To take the curl out of welding wire, a small roll is pushed sideways against it with up to 650 N, and this piece does the pushing and holds the setting. It works in an M14 thread of 2 mm pitch, 13 mm deep from the outer face of an aluminium lug. The roll's holder ends in a flat 11.9 mm stem, 9 mm below that face when set for 4 mm wire; it must be able to go in 4 mm more. Below the thread the hole narrows to 12 mm. Operators reach it from the front with the 13 mm spanner they carry for M8 bolts. 200 a year, in flux dust.

This is a short screw with a collar. It is turned from free-cutting steel, its hexagon milled, and blackened; 650 N is light work for an M14 thread, so nothing stronger is called for.

The thread is 10 mm long, and its flat end presses on the stem. With the 4 mm setting, 9 mm of it is engaged. One turn moves the roll 2 mm.

Behind the thread comes an 11.2 mm neck, 4 mm long, below the thread's root so that the tool can run out. Then a 22 mm collar begins 14 mm from the tip. With the tip 9 mm deep, the collar stands 5 mm off the lug, so it leaves free the 4 mm that the tip can still go in before it meets the end of the thread. The collar also keeps the spanner from slipping off toward the lug. It does not shield the thread from falling flux: when the screw lies level, the 5 mm gap is open from above. Brush the neck and the thread's mouth clean before turning the screw in.

The hexagon is 13 mm across flats and 8 mm high, enough for the spanner's full width.

The model, in CadQuery:

```python
"""Straightener screw; z runs from its tip outward, to the hexagon. A 13 spanner reaches it from the front."""

import math
import cadquery as cq

STRAIGHT_COLLAR, STRAIGHT_HEX = (22, 18), (13, 26)  # across, and where each ends

edge = 0.8
collar_radius = STRAIGHT_COLLAR[0] / 2

spindle = (
    cq.Workplane("XZ")
    .polyline([
        (0, 0),
        (7 - edge, 0),
        (7, edge),
        (7, 10),
        (5.6, 10),
        (5.6, 14),
        (collar_radius - edge, 14),
        (collar_radius, 14 + edge),
        (collar_radius, STRAIGHT_COLLAR[1]),
        (0, STRAIGHT_COLLAR[1]),
    ])
    .close()
    .revolve(360, (0, 0), (0, 1))
)

hexagon = (
    cq.Workplane("XY", origin=(0, 0, STRAIGHT_COLLAR[1]))
    .polygon(6, STRAIGHT_HEX[0] / math.cos(math.pi / 6))
    .extrude(STRAIGHT_HEX[1] - STRAIGHT_COLLAR[1])
)

result = spindle.union(hexagon)
```
